Cables under a desk's wing need a carrier that keeps power and data apart and holds them in when the desk is moved. It hangs on the face of an upright panel.

Datum: the panel's face, and the middle one of three screw pilots. The pilots are at x = -224, 0 and 224, all on one level. The screws are 4.2 x 13 mm with 8 mm heads, need about 10 mm in the panel, and are driven from the front.

Room: fittings begin at x = -275, the panel ends at x = 272, and a screw head lies 59 mm below the pilots. Plugs and cables arrive from above and leave at either end.

The cables weigh up to 30 N. The buyer mounts the carrier and opens it whenever a cable changes. We make 5,000 a year.

Living hinges make straps and trough one piece, so I mould it in PP. It is 536 mm long, with an 82 mm floor, a 56 mm back and 2.5 mm walls.

A divider leaves channels about 56 and 19 mm wide, for power and data. Three straps, each on a hinge 0.4 mm thick, are moulded open and fold over both channels. A barbed finger in the divider catches each one in a window.

The screws pass through slots 46 mm above the floor. That is higher than the front lip and the fingers, so a driver reaches them straight. The slots are 12 mm long and forgive pilots that are a little off.

With the cables about 40 mm from the panel, 30 N pull the three screws with about 9 N each. Three gussets stiffen the corner between back and floor.

CAD program (FreeCAD, mm):

```python
"""Cable tray. The back lies on y = 0 and the floor on z = 0; the straps stand open, as moulded."""

import FreeCAD as App
import Part
from FreeCAD import Vector
from math import radians, tan

RIB_T = 2
TRAY_L, TRAY_W, TRAY_LIP, TRAY_H, TRAY_BACK, TRAY_WALL = 536, 82, 83, 30, 56, 2.5
SLOT_L, SLOT_W, SLOT_Z, SLOT_PITCH, SLOT_GROUP = 12, 4.6, 46, 32, 192
TRAY_OPENINGS, OPENING_D, GUSSET, DIVIDER_Y, DIVIDER_T = (-208, -40, 40, 208), 32, 22, 60, 1.6
STRAP_XS, STRAP_W, STRAP_L, STRAP_T = (-248, 0, 248), 34, 78, 1.8
HINGE_L, HINGE_T = 2, 0.4  # living hinge
LATCH_W, LATCH_GAP, LATCH_ROOT, LATCH_HEAD = 20, 28, 3, 5  # a barbed finger in the divider holds each strap shut
LATCH_BARB = 1.6
LATCH_PLAY = 0.2
LATCH_WINDOW = 5
STRAP_WINDOW = 5.5
LATCH_Y, LATCH_Z = DIVIDER_Y - DIVIDER_T / 2, TRAY_H + STRAP_T + 0.3
TRAY_SLOTS = [(group * SLOT_GROUP + n * SLOT_PITCH, SLOT_Z) for group in (-1, 0, 1) for n in (-1, 0, 1)]
HINGE_Y = TRAY_LIP + HINGE_L / 2
TRAY_DRAFT = 1
TRAY_SLOPE = tan(radians(TRAY_DRAFT))


def prism(corners, travel):
    return Part.Face(Part.makePolygon(corners + corners[:1])).extrude(travel)


def trapezoid(bottom, top, height):
    """Corners of a trapezoid that stands on the origin."""
    return [(-bottom / 2, 0), (bottom / 2, 0), (top / 2, height), (-top / 2, height)]


def upright(outline, width):
    """An outline in y and z, as a rib that narrows upward."""
    top = width - 2 * TRAY_BACK * tan(radians(TRAY_DRAFT / 2))
    envelope = prism([Vector(x, 0, z) for x, z in trapezoid(width, top, TRAY_BACK)], Vector(0, TRAY_W, 0))
    return prism([Vector(-width, y, z) for y, z in outline], Vector(2 * width, 0, 0)).common(envelope)


def latch():
    foot, tip, top = LATCH_Y + LATCH_Z * TRAY_SLOPE, LATCH_Y - LATCH_BARB, LATCH_Z + LATCH_HEAD
    return upright([(foot, 0), (foot + LATCH_ROOT, 0), (LATCH_Y + 2.4, top), (LATCH_Y + 1.8, top),
                    (tip, LATCH_Z + 0.6), (tip, LATCH_Z), (LATCH_Y, LATCH_Z)], LATCH_W)


def latch_window():
    """The room under a barb, open through the floor."""
    return upright([(LATCH_Y - LATCH_WINDOW, 0), (LATCH_Y + LATCH_Z * TRAY_SLOPE, 0), (LATCH_Y, LATCH_Z),
                    (LATCH_Y - LATCH_WINDOW / 2, LATCH_Z)], LATCH_W)


def strap():
    hinge = Part.makeBox(STRAP_W, HINGE_L + 2, HINGE_T, Vector(-STRAP_W / 2, TRAY_LIP - 1, TRAY_H - HINGE_T))
    flap = Part.makeBox(STRAP_W, STRAP_L, STRAP_T, Vector(-STRAP_W / 2, TRAY_LIP + HINGE_L, TRAY_H - STRAP_T))
    window = Part.makeBox(LATCH_W + 2, STRAP_WINDOW, STRAP_T,
                          Vector(-(LATCH_W + 2) / 2, 2 * HINGE_Y - LATCH_Y + LATCH_PLAY - STRAP_WINDOW,
                                 TRAY_H - STRAP_T))
    return hinge.fuse(flap).cut(window)


def slot(x, z):
    r = SLOT_W / 2
    left, right = x - SLOT_L / 2 + r, x + SLOT_L / 2 - r
    outline = [
        Part.LineSegment(Vector(left, 0, z - r), Vector(right, 0, z - r)),
        Part.Arc(Vector(right, 0, z - r), Vector(right + r, 0, z), Vector(right, 0, z + r)),
        Part.LineSegment(Vector(right, 0, z + r), Vector(left, 0, z + r)),
        Part.Arc(Vector(left, 0, z + r), Vector(left - r, 0, z), Vector(left, 0, z - r)),
    ]
    return Part.Face(Part.Wire([s.toShape() for s in outline])).extrude(Vector(0, 2 * TRAY_WALL, 0))


slope = TRAY_SLOPE
divider_foot = DIVIDER_T / 2 + slope * (TRAY_H - TRAY_WALL)
profile = [(0, 0), (TRAY_W, 0), (TRAY_LIP, TRAY_H), (TRAY_LIP - TRAY_WALL, TRAY_H), (TRAY_W - TRAY_WALL, TRAY_WALL),
           (DIVIDER_Y + divider_foot, TRAY_WALL), (DIVIDER_Y + DIVIDER_T / 2, TRAY_H),
           (DIVIDER_Y - DIVIDER_T / 2, TRAY_H), (DIVIDER_Y - divider_foot, TRAY_WALL),
           (TRAY_WALL + SLOT_Z * slope, TRAY_WALL), (TRAY_WALL - (TRAY_BACK - SLOT_Z) * slope, TRAY_BACK), (0, TRAY_BACK)]
tray = prism([Vector(-TRAY_L / 2, y, z) for y, z in profile], Vector(TRAY_L, 0, 0))
corners = [e for e in tray.Edges
           if abs(e.CenterOfMass.x) < 0.01 and abs(e.CenterOfMass.z - TRAY_WALL) < 0.01]
tray = tray.makeFillet(TRAY_WALL / 2, corners)
ends = prism([Vector(x, 0, z) for x, z in trapezoid(TRAY_L, TRAY_L - 2 * slope * TRAY_BACK, TRAY_BACK)],
             Vector(0, TRAY_LIP, 0))
tray = tray.common(ends)

slots = [slot(x, z) for x, z in TRAY_SLOTS]
openings = [Part.makeCylinder(OPENING_D / 2, TRAY_WALL, Vector(x, DIVIDER_Y / 2, 0)) for x in TRAY_OPENINGS]
tray = tray.cut(slots + openings)

gap = prism([Vector(x, DIVIDER_Y - LATCH_WINDOW, TRAY_WALL + z)
             for x, z in trapezoid(LATCH_GAP - 2 * slope * TRAY_H, LATCH_GAP, TRAY_H)],
            Vector(0, 2 * LATCH_WINDOW, 0))
gusset = upright([(1, 1), (GUSSET, 1), (1, TRAY_H)], RIB_T)
for x in STRAP_XS:
    tray = tray.cut(gap.translated(Vector(x, 0, 0)))
    for feature in (strap(), latch(), gusset):
        tray = tray.fuse(feature.translated(Vector(x, 0, 0)))
    tray = tray.cut(latch_window().translated(Vector(x, 0, 0)))

result = tray.removeSplitter()
Part.show(result)
```
